A hydraulic cylinder drives a felling knife through this pin. The rod's fork is 80 mm wide over its two 14 mm cheeks, with 50 mm bores; between them swings a crank hub with a bronze bush 50 mm long. The cylinder pushes with 151 kN. An M8 set screw enters the middle of the far cheek, 73 mm from the face where the pin goes in. A guard plate stands 16 mm from that face, and the pin must be drawn out through a 66 mm hole in it to change the blade. The bush needs grease from the pin's accessible end, through an M6 nipple that stands 10.5 mm above its seat. Yearly need: 150.

At 50 mm diameter the bush works at 151,000 / (50 x 50) = 60 MPa, which solid bronze stands in a slow swing. The bending moment is 75.5 kN x (33 - 12.5) mm = 1.55 kN m, or 126 MPa, so hardened 42CrMo4 has plenty in hand.

The pin is turned with a 59 mm head, 4 mm high, which passes the 66 mm hole. It ends flush with the fork's far side. A flat-bottomed seat of 8.5 mm, 73 mm under the head, takes the set screw, which stops the pin from turning or walking out.

Grease runs down the axis to a cross hole at 40 mm, the middle of the bush. On top of the head the nipple would come within 1.5 mm of the guard. An 18 mm recess, 8 mm deep, sinks it and leaves 9.5 mm.

CAD program (build123d, mm):

```python
"""Fork pin."""

from collections import namedtuple
from build123d import *

PIN_PLAY = 0.05  # f7 pins in H7 bores and bushes
BIG_PIN = 35
KNIFE_PIN = 50
HEAD_H, HEAD_OVER, PIN_CHAMFER = 4, 9, 1
NIPPLE_D = 6
NIPPLE_TAP = 8
NIPPLE_RECESS = 18
GREASE_BORE = 5
GREASE_HOLE = 4
FORK_W = 80
SET_SCREW_SEAT = 8.5
SET_SCREW_TIP = 22
SET_SCREW_Y = 33


def facing(origin, normal, toward):
    return Location(Plane(origin=origin, x_dir=toward, z_dir=normal))


UP, DOWN = (Align.CENTER, Align.CENTER, Align.MIN), (Align.CENTER, Align.CENTER, Align.MAX)
Pin = namedtuple("Pin", "d grip grease sunk", defaults=[None, 0])  # grease: depth of the cross hole that a nipple in its end feeds; sunk: of the nipple's recess
FORK_PIN_SIZE = Pin(KNIFE_PIN, FORK_W, FORK_W / 2, 8)  # its nipple is sunk, to pass the rear guard


def grease_way(top, depth):
    with BuildPart(mode=Mode.PRIVATE) as way:
        with Locations((0, 0, top)):
            Cylinder(NIPPLE_D / 2, NIPPLE_TAP, align=DOWN)
            Cylinder(GREASE_BORE / 2, top + depth + 3, align=DOWN)
        with Locations(facing((0, 0, -depth), (1, 0, 0), (0, 0, 1))):
            Cylinder(GREASE_HOLE / 2, BIG_PIN, align=UP)
    return way.part


def headed_pin(size, end, head=HEAD_H):
    """z = 0 is under its head."""
    with BuildPart() as pin:
        Cylinder((size.d - PIN_PLAY) / 2, size.grip + end, align=DOWN)
        Cylinder((size.d + HEAD_OVER) / 2, head, align=UP)
        chamfer(pin.edges().group_by(Axis.Z)[0] + pin.edges().group_by(Axis.Z)[-1], PIN_CHAMFER)
        if size.sunk:
            with Locations((0, 0, head)):
                Hole(NIPPLE_RECESS / 2, size.sunk)
        if size.grease:
            add(grease_way(head - size.sunk, size.grease), mode=Mode.SUBTRACT)
    return pin.part


with BuildPart() as pin:
    add(headed_pin(FORK_PIN_SIZE, 0))
    with Locations(facing((SET_SCREW_TIP, 0, -FORK_W / 2 - SET_SCREW_Y), (1, 0, 0), (0, 0, 1))):  # the seat of its set screw
        Cylinder(SET_SCREW_SEAT / 2, BIG_PIN, align=UP, mode=Mode.SUBTRACT)

result = pin.part
```
